When the user of a strap tensioner eases the lever, this pawl stops the ratchet from running back. It turns on a 6 mm pin; the ratchet's axis is 20 mm behind the pin and 14 mm above it. The ratchet has 18 teeth, an 18 mm radius and radial working faces; the face to be caught stands in front of the axis, 5° above the horizontal. The pawl has 9.1 mm along the pin, about half of it beside the ratchet and the rest beside a lever cheek. That cheek's rim steps from 12.5 to 18.4 mm radius, and as the lever comes home the step must push the pawl clear of the teeth. A torsion spring, 7.8 mm across and 2.8 mm long, sits on the pin. The head's bridge, starting 5.5 mm behind and 5.5 mm below the pin, can stop the outward swing. The worst tooth force is 5.6 kN; 3,000 pieces a year.

The nose stands almost straight above the pin, so the tooth presses the pawl down onto it. The force passes 1.9 mm to the ratchet's side of the pin's axis and pulls the nose in.

Where the pawl lies beside the lever's cheek, a rounded finger 4.1 mm wide fills the hollow under the nose. The cheek's step runs against it and swings the pawl out by 10.5°, clear of the teeth. A small spur below meets the bridge if the pawl swings 5° further out than that.

The spring sits in a 3 mm slot across the eye, with 4.6 mm of eye on one side and 1.5 mm on the other, so the pawl bears on its pin on both sides. The tooth's force lies over the 4.6 mm side, which at worst sees 5,600 / (6 x 4.6) = 203 MPa.

It is milled from flat 42CrMo4 bar, with the slot open to a disc cutter, then hardened to 52 HRC and blackened. The corner beside the finger is its weak spot and needs a test.

CAD program (CadQuery, mm):

```python
"""Long pawl. About its pin, drawn swung out by LONG_LIFT. The spring is shut in a slot, and the eye bears on the pin on both sides of the slot."""

from math import acos, atan2, cos, degrees, radians, sin
import cadquery as cq

HOLD_PIN = cq.Vector(-20, -14)
PAWL_HOLE = 6.1
GAP_R = 16.8
GAP_FILLET = 1.3
CAM_FACE = degrees(atan2(HOLD_PIN.y, HOLD_PIN.x))  # with the lever home, the step points at the pawl's pin
HOLD_W = 9.1
PAWL_EYE_R = 5.5
RECESS = 3
LIP = 1.5
FINGER_W, FINGER_AT, FINGER_R, SPUR = 4.1, 7.3, 6, (3.4, -7, 1.5)  # a holding pawl's finger rides the cam, its spur meets the bridge
LONG_LIFT = 10.5
LONG_FACE = 175
PAWL_SPRING = dict(wire=0.6, radius=3.6, pitch=0.7, start=15, coil=1120, legs=(10, 8))


def polar(radius, angle):
    return cq.Vector(radius * cos(radians(angle)), radius * sin(radians(angle)))


def circle(centre, radius=0):
    return centre.x, centre.y, radius


def turned(angle, *circles):
    return [circle(polar(x, angle) + polar(z, angle + 90), radius) for x, z, radius in circles]


def tangent(a, b):
    """Ends of the straight run from circle a to circle b."""
    way = cq.Vector(b[:2]) - cq.Vector(a[:2])
    out = polar(1, degrees(atan2(way.y, way.x) - acos((a[2] - b[2]) / way.Length)))
    return cq.Vector(a[:2]) + out * a[2], cq.Vector(b[:2]) + out * b[2]


def outline(*circles):
    """The wire of a belt laid anticlockwise round circles; a negative radius is a hollow, 0 a corner."""
    runs = [tangent(a, b) for a, b in zip(circles, circles[1:] + circles[:1])]
    first = runs[0][0]
    rim = cq.Workplane("XY").moveTo(first.x, first.y)
    for (_, end), (following, _) in zip(runs, runs[1:] + runs[:1]):
        rim = rim.lineTo(end.x, end.y)
        if (following - end).Length > 1e-6:
            rim = rim.tangentArcPoint(following, relative=False)
    return rim.close()


def working_end(face, pin, lift, *beyond):
    """A pawl's hollow and nose, then the circles beyond, given as (out along its working face, behind that face, radius)."""
    circles = turned(face, (15.7, 5.4, -2.6), (GAP_R, GAP_FILLET, GAP_FILLET - 0.05), *beyond)
    return turned(lift, *[(x - pin.x, z - pin.y, radius) for x, z, radius in circles])


PAWL_EYE = (0, 0, PAWL_EYE_R)
FINGER = turned(
    CAM_FACE + 180,
    (6.7, -1.28, -1.3),
    (FINGER_AT, FINGER_R, FINGER_R),
    circle(cq.Vector(FINGER_AT, FINGER_R) + polar(FINGER_R - 0.79, -65), 0.8),
)
hollow, *end = working_end(LONG_FACE, HOLD_PIN, LONG_LIFT, (25.2, 0.85, 0.8))

# Over the ratchet, and over the fork's cheek, where a finger fills the hollow.
inner = outline(PAWL_EYE, SPUR, PAWL_EYE, hollow, *end).extrude(HOLD_W)
outer = outline(PAWL_EYE, SPUR, PAWL_EYE, *FINGER, *end).extrude(FINGER_W).translate((0, 0, HOLD_W - FINGER_W))

# The recess ends square at the shoulder on which the pawl spring's leg bears.
shoulder = PAWL_SPRING["radius"] + PAWL_SPRING["wire"] / 2
recess = (
    cq.Workplane("XY")
    .box(30, 50, RECESS, centered=(False, True, False))
    .translate((shoulder - 30, 0, HOLD_W - LIP - RECESS))
    .rotate((0, 0, 0), (0, 0, 1), PAWL_SPRING["start"] + PAWL_SPRING["coil"])
)

result = (
    inner.union(outer)
    .cut(cq.Workplane("XY").circle(PAWL_HOLE / 2).extrude(HOLD_W))
    .cut(recess)
)
```
